A removable vial tray, 2.5 kg loaded, consists of two 2 mm discs. It is slid home sideways onto a king pin that turns with it, and we need the centre piece that joins the discs and finds the pin.

Heights count from the lower disc's top face:
- Lower disc: a 20 mm centre hole, opened to the left by a slot 16 mm wide that widens outward. Its underside slides on a flat hub, so nothing may stand below it.
- Upper disc: underside at 36 mm, with a 20 mm centre hole. Ten screwed spacers, 36 mm high, hold it to the lower disc.
- King pin: 11.96 mm across with a chamfered tip, reaching up to 9 mm. It enters from the left and may arrive 2 mm off centre.
- A 9.6 mm clamping pin, 38 mm to the right, takes the turning torque.

The top of the piece is visible to the user. It gets wet with solvent now and then. We build 300 trays a year.

The piece has to centre the tray from a sideways approach, so its foot contains a throat and not a round hole. The throat is 12.1 mm wide with a round end, which leaves the pin 0.14 mm of play. Towards the left it flares by 20° a side to about 19 mm at the foot's edge, enough to catch a pin that is 2 mm off. It is 10 mm high, 1 mm more than the pin.

The foot is 38 mm across and 14 mm high. That leaves a 4 mm roof over the throat and room beside it for three M2.5 threads, tapped from below at 14.5 mm radius.

A spigot of 19.96 mm centres the lower disc. At 1.8 mm long it stays inside the 2 mm sheet. Above the foot a 26 mm body ends in a shoulder at 36 mm, which carries the upper disc. The 19.6 mm head passes that disc with play, so only the lower disc locates.

It is turned from aluminium bar in two chuckings, and the throat is milled.

CAD program (CadQuery, mm):

```python
"""Tray boss. The tray's centre: the throat in its foot takes the king pin, which is the top of the spindle, and its head shows on top of the tray."""

import math
import cadquery as cq


def polar(r, degrees):
    return r * math.cos(math.radians(degrees)), r * math.sin(math.radians(degrees))


PLATE = 2
PITCH = {2.5: 0.45, 3: 0.5, 4: 0.7, 5: 0.8, 6: 1, 8: 1.25, 12: 1.75, 16: 2}
SLIP = 0.04
LEAD_IN = 0.4
SPINDLE_TOP = 130
LOWER_DISC_Z = 119
UPPER_DISC_Z = 157
BOSS_D = 20
BOSS_TOP = 165
HOLE_PLAY, BOSS_BODY_D, BOSS_FOOT_D, BOSS_FOOT_H, BOSS_SPIGOT_L = 0.4, 26, 38, 14, 1.8
BOSS_SCREWS = [polar(14.5, 120 * k) for k in range(3)]
THROAT_W, THROAT_L, THROAT_TOP, THROAT_FLARE = 12.1, 7, SPINDLE_TOP + 1, 20
SPACER_H = UPPER_DISC_Z - LOWER_DISC_Z - PLATE
SPACER_THREAD = (2.5, 7.5)
VIAL_Z = LOWER_DISC_Z + PLATE


def tapped(d, points, depth):
    """Blind threads, with the tap drill's hole running on below them."""
    threads = cq.Workplane("XY").pushPoints(points).circle(d / 2).extrude(depth)
    drill = cq.Workplane("XY").pushPoints(points).circle((d - PITCH[d]) / 2).extrude(depth + 3 * PITCH[d])
    return threads.union(drill)


def boss_throat():
    """Open to the left, and flared."""
    half, (x, y) = THROAT_W / 2, polar(BOSS_FOOT_D / 2, 180 - THROAT_FLARE)
    return (
        cq.Workplane("XY", origin=(0, 0, -BOSS_SPIGOT_L))
        .moveTo(x - THROAT_L, y + half)
        .lineTo(-THROAT_L, half)
        .lineTo(0, half)
        .threePointArc((half, 0), (0, -half))
        .lineTo(-THROAT_L, -half)
        .lineTo(x - THROAT_L, -y - half)
        .close()
        .extrude(THROAT_TOP - VIAL_Z + BOSS_SPIGOT_L)
        .edges("|Z")
        .filter(lambda e: abs(e.Center().x + THROAT_L) < 0.01)
        .fillet(5)
    )


def boss_blank():
    r, foot, spigot, head, top = BOSS_BODY_D / 2, BOSS_FOOT_D / 2, (BOSS_D - SLIP) / 2, (BOSS_D - HOLE_PLAY) / 2, BOSS_TOP - VIAL_Z
    profile = [
        (0, -BOSS_SPIGOT_L), (spigot - LEAD_IN, -BOSS_SPIGOT_L), (spigot, LEAD_IN - BOSS_SPIGOT_L), (spigot, 0),
        (foot, 0), (foot, BOSS_FOOT_H - 1), (foot - 1, BOSS_FOOT_H), (r, BOSS_FOOT_H),
        (r, SPACER_H), (head, SPACER_H), (head, top - 2.5), (head - 2.5, top), (0, top),
    ]
    return cq.Workplane("XZ").polyline(profile).close().revolve(360, (0, 0, 0), (0, 1, 0))


result = (
    boss_blank()
    .cut(boss_throat())
    .cut(tapped(SPACER_THREAD[0], BOSS_SCREWS, SPACER_THREAD[1]))
)
```
